- Two of these run opposed in a cycloidal reducer of 35:1 that lifts a robot's arm; 200 a year. One design should serve both places.
- Datum: the reducer's axis, with z = 0 at the floor of its chamber, which is 14 mm deep.
- Ring: 36 fixed steel rollers of 3 mm, on a radius of 32 mm.
- Cam: 0.6 mm eccentric, with a 12 x 21 x 5 mm ball bearing for each disc, at z 1.5 to 6.5 and z 7.5 to 12.5.
- Output: five bronze bushes of 7 mm on a 32 mm circle, 12 mm long with 0.3 mm chamfers, at z 1 to 13, run in both discs and must be driven while the discs orbit.
- Load: 9 N m at the output, shared by the two discs. The cam turns at up to 175 rpm.
- Greased, indoors, starts and stops all day.

The disc rolls and slides on steel and bronze at once, so I choose acetal, which slides well in grease. The lobes need a truer outline than a print gives, so the disc is milled from plate in two set-ups.

One lobe fewer than the rollers makes 35 lobes and the ratio of 35:1. The outline stands 0.1 mm off the rollers for grease and warmth. At 6 mm thick, each disc keeps 0.5 mm from the chamber's end, with 1 mm between the two.

The bearing is pressed into a seat 5 mm deep, against a 1 mm lip. The bush holes are 7 + 2 x 0.6 + 0.05 = 8.25 mm, since the disc orbits by the eccentricity. With 4.5 N m a disc, the most loaded bush presses with about 4 x 4.5 / (5 x 0.016) = 225 N. The bush ends 0.5 mm inside the disc's outer face, and the chamfers of bush and hole take 0.3 mm each, so it bears over 7 x 4.9 mm, with 6.6 MPa.

Five divides 35, so a disc fits in any clocking. The lobes start a quarter of a lobe off the axis, so the same disc turned over runs opposite.

The part in CadQuery (millimetres):

```python
"""Shoulder disc, drawn about its own axis, which runs 0.6 mm off the reducer's. z = 0 is its lipped face, which lies at z 0.5
in the chamber; the second disc is turned over, with that face at z 13.5."""

from math import cos, pi, sin
import cadquery as cq

PRESS = 0.08
FINE_LEAD = 0.3  # lead-in chamfers
CAM_BEARING = (12, 21, 5)
ECCENTRIC, LOBE_PLAY = 0.6, 0.1
SHOULDER_LOBES = 35
SHOULDER_RING_R = 32
PIN_D = 3
DISC_THICK = 6
DISC_LIP_D = 19
DOWEL_CIRCLE = 32
DOWELS = 5
BUSH_D = 7
DISC_HOLE = BUSH_D + 2 * ECCENTRIC + 0.05


def cycloid_point(lobes, radius, t):
    """A disc's outline, t lobes on from a valley. The valley lies a quarter of a lobe from the x axis,
    so that a disc turned over is the one that runs opposite."""
    pins, a, turn = lobes + 1, 2 * pi * t / lobes, pi / 2 / lobes
    ring = cq.Vector(cos(a + turn), sin(a + turn), 0) * radius
    orbit = cq.Vector(cos(pins * a + turn), sin(pins * a + turn), 0) * ECCENTRIC
    return ring - orbit - (ring - orbit * pins).normalized() * (PIN_D / 2 + LOBE_PLAY)


lobes = SHOULDER_LOBES
radius = SHOULDER_RING_R

steps = 32
outline = cq.Workplane("XY")
for k in range(lobes):
    outline = outline.spline([cycloid_point(lobes, radius, k + j / steps) for j in range(steps + 1)])

disc = (
    outline.wire()
    .extrude(DISC_THICK)
    # bearing seat and dowel holes
    .faces(">Z")
    .workplane(origin=(0, 0, 0))
    .hole(CAM_BEARING[1] - PRESS, CAM_BEARING[2])
    .faces(">Z")
    .workplane(origin=(0, 0, 0))
    .polarArray(DOWEL_CIRCLE / 2, 180, 360, DOWELS)
    .hole(DISC_HOLE)
    # lead-ins at every mouth; the lip, bored afterwards, stays sharp
    .faces("<Z or >Z")
    .edges("%CIRCLE")
    .chamfer(FINE_LEAD)
    .faces(">Z")
    .workplane(origin=(0, 0, 0))
    .hole(DISC_LIP_D)
)

result = disc
```
